- Upper arm of a small humanoid, between the shoulder servo's horn and the elbow servo. Quantity: 1,000 a year.
- Datum: centre of the shoulder horn's face, with the shoulder axis pointing outwards. The horn is 20 mm across, with four M3 threads on a 14 mm circle and a centre screw.
- The elbow axis runs square to the shoulder axis. Along it, the elbow horn's face is 26 mm to one side of the datum; on the other side an 8 mm flanged bearing has its flange bearing inwards at 28 mm.
- The forearm measures 90.5 mm from elbow axis to tip. The whole arm must reach at least 100 mm from the shoulder axis.
- Towards the shoulder, the elbow servo's holder sweeps a radius of 23.6 mm. Screw heads on the horn stand 1.65 mm high.
- Load: 0.1 kg in the hand, and falls.

A straight U would leave the elbow on the shoulder axis and the reach at 90.5 mm, 9.5 short. The elbow has to sit off that axis. I slant the cheeks by 45° and put it 21.5 mm off, which gives 112 mm from a single piece.

The slant also carries the elbow 30.7 mm out from the horn. Take off 2 of sheet and 1.65 of screw head, and 27 mm is left for a holder that sweeps 23.6.

The cheeks are 52 mm apart inside and 56 outside, to meet the horn and the bearing's flange. They stay 25 mm wide round the turn and end in a half circle about the elbow.

The material is 2 mm 5052-H32, laser-cut. The slant lies in the cheeks' own plane, so the bends remain two plain right angles. Both elbow bores are reamed in line to 7.99 mm after bending, so either can take the bearing, and one shape serves both arms.

The part in OpenSCAD (millimetres):

```openscad
// Oblique U.

$fn = 96;
eps = 0.01;

T = 2;
BEND_R = 2;
BEND = BEND_R + T; // outer face to the end of a bend
BORE = 8;
BOLT_CIRCLE = 14;
BOLT_HOLE = 3.2;
BEARING_SEAT = 7.99; // reamed: press fit of the F693 bearing
SEAT_LEAD_IN = 0.3;
U_W = 25;
U_SPAN = 52;
U_BASE_SPARE = 18.6;
ARM_SLANT = 45;
ARM_OFF = 21.5;
ARM_KNEE = BEND + U_W / 2 * tan(ARM_SLANT / 2); // base to where the cheek's middle line turns
ARM_OUT = ARM_KNEE + ARM_OFF / tan(ARM_SLANT);
ARM_SPARE = 19.5;

function polar(radius, degrees) = radius * [cos(degrees), sin(degrees)];

// Points of a clockwise arc.
function arc(centre, radius, start, end) =
    let (steps = ceil((start - end) * $fn / 360))
    [for (i = [0:steps]) centre + polar(radius, start + (end - start) * i / steps)];

// A bore with four bolt holes round it.
module hole_group(bore = BORE, turn = 0) {
    circle(d = bore);
    for (i = [0:3])
        translate(polar(BOLT_CIRCLE / 2, turn + 90 * i))
            circle(d = BOLT_HOLE);
}

module rounded_rectangle(width, height, radius) {
    offset(r = radius)
        square([width - 2 * radius, height - 2 * radius], center = true);
}

// The section of a sheet bent to a U, standing on its outer face.
module channel(width, height) {
    translate([0, height])
        difference() {
            rounded_rectangle(width, 2 * height, BEND);
            rounded_rectangle(width - 2 * T, 2 * (height - T), BEND_R);
            translate([-width / 2 - eps, 0])
                square([width + 2 * eps, height + eps]);
        }
}

// A U on its base, the cheeks cut to the child outline (y, z) with a hole group at the pivot.
module u_bracket(pivot, bore, turn, spares) {
    difference() {
        intersection() {
            rotate([90, 0, 0])
                linear_extrude(4 * U_W, center = true)
                    channel(U_SPAN + 2 * T, pivot[1] + U_W);
            rotate([90, 0, 90])
                linear_extrude(2 * U_SPAN, center = true)
                    children();
        }

        rotate([90, 0, 90])
            linear_extrude(2 * U_SPAN, center = true) {
                translate(pivot)
                    hole_group(bore, turn);
                for (spare = spares)
                    translate(spare)
                        circle(d = BOLT_HOLE);
            }

        // lead-in of the seat on both outer faces
        for (side = [0, 1])
            mirror([side, 0, 0])
                rotate([90, 0, 90])
                    translate([pivot[0], pivot[1], U_SPAN / 2 + T - SEAT_LEAD_IN - eps])
                        cylinder(h = SEAT_LEAD_IN + 2 * eps,
                                 r1 = bore / 2 - eps,
                                 r2 = bore / 2 + SEAT_LEAD_IN + eps);

        translate([0, 0, -eps])
            linear_extrude(T + 2 * eps) {
                hole_group();
                for (x = [-U_BASE_SPARE, U_BASE_SPARE])
                    translate([x, 0])
                        circle(d = BOLT_HOLE);
            }
    }
}

ARM_SPARES = [[ARM_OFF, ARM_OUT] - polar(ARM_SPARE, 90 - ARM_SLANT)];

pivot = [ARM_OFF, ARM_OUT];

module cheek() {
    polygon(concat(
        [[U_W / 2, BEND], [U_W / 2, 0], [-U_W / 2, 0]],
        arc([U_W / 2, BEND], U_W, 180, 180 - ARM_SLANT), // shoulder
        arc(pivot, U_W / 2, 180 - ARM_SLANT, -ARM_SLANT) // round end
    ));
}

u_bracket(pivot, BEARING_SEAT, ARM_SLANT, ARM_SPARES)
    cheek();
```
